- Moves 50 L/min of filtered pool water at 3,000 rpm, in a robotic vacuum.
- Shaft: 3.175 mm stainless, vertical, with a flat that leaves 2.7 mm and ends at +10.3 mm; above that it is round. It turns clockwise seen from above.
- Datum: shaft axis, on the casing's floor; up is positive. Water enters from below through a 24 mm hole.
- A clip on the shaft holds the impeller from below at +0.3 mm.
- Above: a seal housing of radius 7.2 mm comes down to +11.8; beyond it the roof is at +14.5.
- Room: within a radius of 29 mm.
- Torque: 0.045 N·m rated, 0.15 at stall.
- It must come off for service.
- Chlorinated water, 5 to 35 °C. Yearly need: 40,000.

Stall torque on a small flat decides the material. 150 N·mm on a flat about 2.3 mm wide and 9.4 mm long peaks at 12 × 150 / (9.4 × 2.26²) = 37 MPa. PP with 30 % glass stands this, and pool water doesn't attack it.

A diameter of 38 mm gives a tip speed of 6 m/s at 3,000 rpm. Six blades, 1.8 mm thick and 10 mm high, curve backward for clockwise running. They are open below and clear the casing's floor by 1 mm, so blades, hub and bore all draw on one core, with 1° of draft on the blades.

The 2 mm back disc is dished in the middle to pass round the seal housing. The hub stands on the clip at +0.3 mm. The round of its D-shaped bore is 3.20 mm across, 0.025 mm over the shaft's diameter, so the impeller slides off once the clip is out. A bore 0.04 mm under the shaft's diameter would be a press fit in glass-filled PP, at about 4 GPa: the hub would grip with 4,000 × 0.04 / 3.175 / 1.8 = 28 MPa, and on 75 mm² of round bore, with a friction of 0.2, it would take some 400 N to move. That is too much for service.

A cone at the top of the bore leads the shaft in. Its mouth is 4.8 mm wide, at 45°, so where the shaft's flat ends, at +10.3 mm, the cone is 3.4 mm wide and clears the 3.175 mm shaft. With a mouth of 3.8 mm it would be 2.4 mm wide there, and the hub would stop 0.39 mm too low and cover the clip's groove. The cone leaves at least 9.4 mm of flat to carry the stall torque.

The part in OpenSCAD (millimetres):

```openscad
// Impeller. It turns clockwise from above. The shaft is the Z axis, and the casing's floor, the brief's datum, lies at z = 102.7.

$fn = 180;

eps = 0.01;
DRAFT = 1;
SHAFT_D = 3.175;
SHAFT_FLAT = 2.7;
// 50 L/min at 3000 rpm and 0.044 N m
IMPELLER_R = 19;
IMPELLER_TOP = 115.7;
BLADE_Z = 103.7;
BLADES = 6;
HUB_TOP = 113.7;
HUB_Z = 103;

BLADE_TOP = IMPELLER_TOP - 0.5;  // the blade's root, inside the disc
BLADE_W = 1.8;

function polar(r, angle) = [r * cos(angle), r * sin(angle)];

// The centre of the circle through three points.
function arc_centre(p, q, s) =
    let (b = q - p, c = s - p, d = 2 * (b.x * c.y - b.y * c.x))
    p + [c.y * (b * b) - b.y * (c * c), b.x * (c * c) - c.x * (b * b)] / d;

// A curved blade with round ends, thinner towards its free edge.
module blade() {
    start = [10, 0];
    end = polar(IMPELLER_R - 1.5, 50);
    centre = arc_centre(start, polar(13.2, 25), end);
    r = norm(start - centre);
    a0 = atan2(start.y - centre.y, start.x - centre.x);
    a1 = atan2(end.y - centre.y, end.x - centre.x);
    h = BLADE_TOP - BLADE_Z;
    top = BLADE_W / 2;
    tip = top - h * tan(DRAFT);

    translate([centre.x, centre.y, BLADE_Z]) {
        rotate(a0)
            rotate_extrude(angle = a1 - a0)
                polygon([[r - tip, 0], [r + tip, 0], [r + top, h], [r - top, h]]);
        for (a = [a0, a1])
            rotate(a)
                translate([r, 0, 0])
                    cylinder(h = h, r1 = tip, r2 = top);
    }
}

// back disc and hub
module disc() {
    rotate_extrude()
        polygon([
            [0, HUB_Z], [3.7, HUB_Z], [3.9, HUB_TOP - 2], [9.2, HUB_TOP - 2],
            [12, IMPELLER_TOP - 2], [IMPELLER_R, IMPELLER_TOP - 2],
            [IMPELLER_R, IMPELLER_TOP], [0, IMPELLER_TOP]
        ]);
}

// the dish round the seal's neck
module dish() {
    rotate_extrude()
        polygon([
            [0, HUB_TOP], [8.2, HUB_TOP], [11, IMPELLER_TOP],
            [11, IMPELLER_TOP + eps], [0, IMPELLER_TOP + eps]
        ]);
}

module shaft_hole() {
    translate([0, 0, HUB_Z - eps])
        linear_extrude(HUB_TOP - HUB_Z + 2 * eps)
            difference() {
                circle(SHAFT_D / 2 + 0.0125);  // 3.20 across, to slide off for service
                translate([SHAFT_FLAT - SHAFT_D / 2, -2])
                    square([2, 4]);
            }
    // the cone clears the round of the shaft above its flat
    translate([0, 0, HUB_TOP - 1.4])
        cylinder(h = 1.4 + eps, r1 = 1, r2 = 2.4 + eps);
}

difference() {
    union() {
        for (i = [0 : BLADES - 1])
            rotate(i * 360 / BLADES)
                blade();
        disc();
    }
    dish();
    shaft_hole();
}
```
